The floor of a 24 kg vineyard robot closes the hull from below and ties its side plates together; 20 a year, in mud and wet. Measure from the robot's middle and the floor's underside, x forward. The plates' inner faces are at y ±173.2, with M4 threads 12 mm up at x −105, 19 and 116. Wheel motors, 42 mm across, reach inward from the plates at x ±155, their axes 24 mm up. Bulkheads stand on it at x −65.5 and 103.5 (M4 at y 0 and ±130), end members at x ±178.5 (y ±26 and ±120). A stiffener runs to the nose, with M4 at x 122, 204 and 256. Camera stands are screwed on at x 253, y ±25 and ±47. From below come the battery with its strap, 50 x 202 mm round x −104, and boards, 124 x 276 mm round x 17 (100 wide at y ±45). Their covers close against the underside. The hull's cover comes down round nose and tail, its inner face at x 278 and −235 on the middle line; a foam strip on the floor's rim closes the gap.

Most of the stiffness comes from what stands on this sheet, so it can be thin: 1.21 mm 5052, which bends without cracking. Laser and brake suit 20 a year and put some forty holes in place at no extra cost.

A 19 mm flange is bent up along each side and screwed to the side plate. It is 246 mm long, because past x ±123 it would soon meet the wheel motors. The motors themselves clear the flat sheet by 1.8 mm.

The battery window is 54 x 204 mm and the board window 128 x 282 mm, each a few millimetres larger than what passes. The board cover is long and needs screws in the middle of its sides too, so four tabs reach 13 mm into the window to carry them. Clinch nuts round both windows let the covers be screwed on from below.

Nose and tail end in shallow arcs. The bend reliefs are open to the wet and are stopped with sealant.

The part in build123d (millimetres):

```python
"""Floor."""

import math
from build123d import *

LEFT, RIGHT = 1, -1
THIN = 1.21
PLATE = 4.76
CLEAR = {3: 3.4, 4: 4.5, 5: 5.5}
CLINCH_HOLE = 5.4
SIDE_Y = 178  # outer face of the side plates
FLOOR_Z = 111
INSIDE_Y = SIDE_Y - PLATE
BULKHEAD_X, BULKHEAD_GAP = 19, 73  # their middle, and from there to each web
FLANGE = 19
FLANGE_HOLE = 11.5
FLOOR_SCREWS_X, FLOOR_SCREW_Z = (-105, 19, 116), 123
BULKHEAD_FEET_Y = (-130, 0, 130)
CROSS_X = 190
CROSS_FEET_Y = (-120, -26, 26, 120)
KEEL_SCREWS = [(x, 0) for x in (122, 204, 256)]
BATTERY_X = -104
BOARD_HATCH_X = 17
HATCH_TAB_Y = 45
BATTERY_WINDOW = (54, 204)
BOARD_WINDOW = (128, 282)
BATTERY_HATCH_SCREWS = [(BATTERY_X + x, y) for x in (-22, 22) for y in (-112, 112)]
BOARD_HATCH_SCREWS = [(BOARD_HATCH_X + x, y) for x in (-58, 58) for y in (-150, -HATCH_TAB_Y, HATCH_TAB_Y, 150)]
NOSE_CAMERA_X = 253
CAMERA_Y = 36
MOUNT_SCREWS = [(0, -11), (0, 11)]


def spot(point, way=(0, 0, 1), x=None):
    """A place with its z axis along way."""
    return Location(Plane(origin=point, z_dir=way, x_dir=x))


def circle_points(diameter, count, start=0):
    return [(diameter / 2 * math.cos(a), diameter / 2 * math.sin(a)) for a in (math.radians(start + 360 * k / count) for k in range(count))]


def on_level(points, z, way=1):
    return [spot((x, y, z), (0, 0, way), (1, 0, 0)) for x, y in points]


def chamfered(profile):
    """Corners (diameter, z) of a turned section; a third number is the chamfer at that corner."""
    points = []
    for before, (d, z, *size), after in zip([profile[-1], *profile], profile, [*profile[1:], profile[0]]):
        corner = Vector(d / 2, z)
        for other in (before, after) if size else ():
            points.append(corner + (Vector(other[0] / 2, other[1]) - corner).normalized() * size[0])
        if not size:
            points.append(corner)
    return [(p.X, p.Y) for p in points]


def turned(profile):
    """The body of a turned section, about z."""
    with BuildPart() as body:
        with BuildSketch(Plane.XZ):
            Polygon(*chamfered(profile), align=None)
        revolve(axis=Axis.Z)
    return body.part


def bores(places, diameter, depth, sink=0):
    """Holes from each place along its -z, to be subtracted; sink is the diameter of a 90 degree countersink."""
    mouth = [(sink, 0), (diameter, (diameter - sink) / 2)] if sink else [(diameter, 0)]
    hole = turned([(0, 0), *mouth, (diameter, -depth), (0, -depth)])
    return [place * hole for place in places]


def flange(root, outward, rise, length, height, t, angle=90):
    """A bend of radius t and its leg. root: the middle of the edge, on the outside face, where the bend begins; height: over that face, at a right angle."""
    with BuildPart() as leg:
        with BuildSketch(Plane(root, outward, Vector(outward).cross(Vector(rise)))):
            with Locations((0, 2 * t)):
                Circle(2 * t)
                Circle(t, mode=Mode.SUBTRACT)
                Polygon((0, 0), (0, -4 * t), *circle_points(8 * t, 1, angle - 90), align=None, mode=Mode.INTERSECT)
            with Locations(Pos(0, 2 * t) * Rot(0, 0, angle - 90) * Pos(t, 0)):
                Rectangle(t, height - 2 * t, align=Align.MIN)
        extrude(amount=length / 2, both=True)
    return leg.part


def bulkhead_feet():
    return [(BULKHEAD_X + way * (BULKHEAD_GAP + FLANGE_HOLE), y) for way in (-1, 1) for y in BULKHEAD_FEET_Y]


def cross_feet():
    return [(way * (CROSS_X - FLANGE_HOLE), y) for way in (-1, 1) for y in CROSS_FEET_Y]


def shifted(points, x, y):
    return [(x + a, y + b) for a, b in points]


def camera_screws(x):
    return [point for y in (-CAMERA_Y, CAMERA_Y) for point in shifted(MOUNT_SCREWS, x, y)]


def floor_outline(end, nose, nose_y, tail, tail_y):
    """From side plate to side plate, with an arc across each end."""
    with BuildSketch() as outline:
        with BuildLine():
            Polyline((end, nose_y), (end, INSIDE_Y), (-end, INSIDE_Y), (-end, tail_y))
            ThreePointArc((-end, tail_y), (tail, 0), (-end, -tail_y))
            Polyline((-end, -tail_y), (-end, -INSIDE_Y), (end, -INSIDE_Y), (end, -nose_y))
            ThreePointArc((end, -nose_y), (nose, 0), (end, nose_y))
        make_face()
    return outline.sketch


def floor_windows():
    """For the battery and for the boards, with four tabs for the board hatch's middle screws."""
    with BuildSketch() as windows:
        with Locations((BATTERY_X, 0)):
            RectangleRounded(*BATTERY_WINDOW, 3)
        with Locations((BOARD_HATCH_X, 0)):
            RectangleRounded(*BOARD_WINDOW, 6)
        with Locations(*[(BOARD_HATCH_X + way * BOARD_WINDOW[0] / 2, y) for way in (-1, 1) for y in (-HATCH_TAB_Y, HATCH_TAB_Y)]):
            RectangleRounded(26, 18, 6, mode=Mode.SUBTRACT)
    return windows.sketch


half, length = INSIDE_Y - 2 * THIN, 246
with BuildPart() as floor:
    with BuildSketch():
        add(floor_outline(195, 275, 160, -232, 170))
        with Locations((0, -INSIDE_Y), (0, INSIDE_Y)):
            Rectangle(length + 4, 4 * THIN + 4, mode=Mode.SUBTRACT)  # bend reliefs, which are stopped with sealant
        Rectangle(length, 2 * half)
        add(floor_windows(), mode=Mode.SUBTRACT)
    extrude(amount=THIN)
    for side in (LEFT, RIGHT):
        add(flange((0, side * half, 0), (0, side, 0), (0, 0, 1), length, FLANGE, THIN))
        add(bores([spot((x, side * INSIDE_Y, FLOOR_SCREW_Z - FLOOR_Z), (0, side, 0)) for x in FLOOR_SCREWS_X], CLEAR[4], THIN), mode=Mode.SUBTRACT)
    for points, diameter in ((bulkhead_feet() + cross_feet() + KEEL_SCREWS, CLEAR[4]), (BATTERY_HATCH_SCREWS + BOARD_HATCH_SCREWS, CLINCH_HOLE), (camera_screws(NOSE_CAMERA_X), CLEAR[3])):
        add(bores(on_level(points, THIN), diameter, THIN), mode=Mode.SUBTRACT)

result = floor.part
```
